Cables for a robot's wrist run through its hollow roll reducer, and something must keep them off the fast-turning parts and the grease. Two 8 mm and two 6 mm cables pass, with flat plugs of up to 20 x 9 mm, which is 22 across the corners.

Measure backwards from the front face of the web in the collar that carries your piece. The collar's bore is 35 mm and 14 long. Behind it come the reducer's input shaft, 46 mm inside, and a gear with a 40 mm hole between 91 and 108. A lip seal for a 35 mm shaft sits fixed between 114 and 121. The housing wall ends at 132, and the cables leave into an open bay. You turn with the collar, ±150° at up to 222°/s. 200 a year.

The seal fixes the outside at 35 mm. Starting from drawn C45 tube with a 28.6 bore leaves a 3.2 mm wall, and the bore needs no machining. A plug 22 mm across goes through with room to spare, and as it is only 9 thick, the last one also passes the three cables already in. The four cables together take about 18 mm.

At 35 mm the tube clears the gear by 2.5 mm and the input shaft by 5.5, so neither touches it at speed. It runs back to 134, 2 mm beyond the housing wall, so the cables enter past the wall's edge.

The front 14 mm are ground to 35.04 and pressed into the collar; a 40 mm head sets the depth. Only light seal friction tries to turn it there. The seal's land is ground too, because the lip rubs on it whenever the axis moves. Plain C45 is too soft for that and would wear a groove, so the land is induction-hardened to at least 45 HRC, from 110 to 125, before it is ground; the grinding also takes off what the heat distorts. The ends have 0.8 mm chamfers, which take the edge off the cable way. Outside the rear end, such a chamfer isn't enough: the tube enters the seal from the grease side, against the lip, and its end would still be 33.4 mm across where a seal of this size wants 32. So the rear end has a smooth taper there instead, 4 mm long, from 35 down to 32.

The part in CadQuery (millimetres):

```python
"""Elbow tube. z runs forward along its axis, and the front face of the collar's web is at z = 246."""

import cadquery as cq

PRESS_SMALL = 0.04

REDUCER_4_SEAT = 200
MOTOR_4_SEAT = 117
TUBE_4_D, TUBE_4_BORE = 35, 28.6  # the seal's land, from z = 121 to 136, is induction-hardened to at least 45 HRC and then ground
TUBE_4_LEAD_D, TUBE_4_LEAD = 32, 4  # the rear end's taper, which opens the seal's lip: small end and length
COLLAR_WEB = 246
OUTPUT_4 = REDUCER_4_SEAT + 30

start, end = MOTOR_4_SEAT - 5, COLLAR_WEB + 3
edge = 0.8
land = TUBE_4_D / 2
press = (TUBE_4_D + PRESS_SMALL) / 2
collar = 40 / 2
bore = TUBE_4_BORE / 2

# (radius, z) corners
profile = [
    (TUBE_4_LEAD_D / 2, start),
    (land, start + TUBE_4_LEAD),  # the taper takes the place of the rear chamfer
    (land, OUTPUT_4 + 2),
    (press, OUTPUT_4 + 2),
    (press, COLLAR_WEB),
    (collar - edge, COLLAR_WEB),
    (collar, COLLAR_WEB + edge),
    (collar, end - edge),
    (collar - edge, end),
    (bore + edge, end),
    (bore, end - edge),
    (bore, start + edge),
    (bore + edge, start),
]

result = cq.Workplane("XZ").polyline(profile).close().revolve(360, (0, 0, 0), (0, 1, 0))
```
